In each arm of a pedal robot, a short link hangs beside a swinging hanger and pulls a lever round. This pin joins link and hanger.

Positions run along the pin from the link's middle plane:

- The link's plain bearing has a 10 mm bore and reaches from -4.5 to +5 mm.
- The hanger has a 10 H7 bore from 5.2 to 34 mm.
- The link pulls with up to 2.2 kN across the pin and turns about 30° on it at each stroke.
- There is no support on the link's far side.
- The pin must come out for service without a press.
- Dry, indoors, eight hours a day; 90 a year.

The link sits outside the hanger, so the pin works as a short cantilever. With about 5 mm from the hanger's face to the bearing's middle, 2.2 kN gives 11 N m, or about 115 MPa in a 10 mm pin. I choose 42CrMo4, which leaves ample reserve for repeated strokes, and nickel-plate it to give the dry bearing a clean surface.

It is turned from bar in one piece. A head 13 mm across and 2 mm thick retains the link. The grip is 38.7 mm, which leaves 0.2 mm of play at the head. A 7 mm groove behind the hanger takes a spring clip, so the pin slides out once the clip is off. The shank is 9.95 mm, to slide through both bores.

CAD program (OpenSCAD, mm):

```openscad
// Toggle pin. Z = 0 is under the head, at -4.7 mm from the link's middle plane; the shank runs toward -Z, through the link and then the hanger.

$fn = 96;

LEAD_IN = 0.4;
PLAY = 0.05;  // comes off every shaft that runs or slides
END_PLAY = 0.2;
PIN_HEAD_H = 2;
STUD_GROOVE_D = 7;
CLIP_T = 0.9;
STUD_HEAD_D = 13;
BUSH_L = 9.5;
BUSH_FLANGE_T = 1;
AXLE_D = 10;
GAP = BUSH_FLANGE_T + END_PLAY;  // between two links on one pivot
LINK_T = 8;
HANGER_IN = 22;
HANGER_T = 12;

HANGER_OUT = HANGER_IN + HANGER_T;
LINK_ROOM = BUSH_L + 2 * END_PLAY;  // what a bushed link takes of its stud
TOGGLE_GRIP = HANGER_OUT - LINK_T / 2 - GAP + LINK_ROOM;

function grooved_end(d, grip, groove_d, width, land = 1.8) =
    let (r = (d - PLAY) / 2, end = grip + width + land)
    [
        [r, -grip],
        [groove_d / 2, -grip],
        [groove_d / 2, -grip - width - PLAY],
        [r, -grip - width - PLAY],
        [r, -end + LEAD_IN],
        [r - LEAD_IN, -end],
        [0, -end]
    ];

d = AXLE_D;
grip = TOGGLE_GRIP;
head_d = STUD_HEAD_D;
groove_d = STUD_GROOVE_D;

rotate_extrude()
    polygon(concat(
        [
            [0, PIN_HEAD_H],
            [head_d / 2, PIN_HEAD_H],
            [head_d / 2, 0],
            [(d - PLAY) / 2, 0]
        ],
        grooved_end(d, grip, groove_d, CLIP_T)
    ));
```
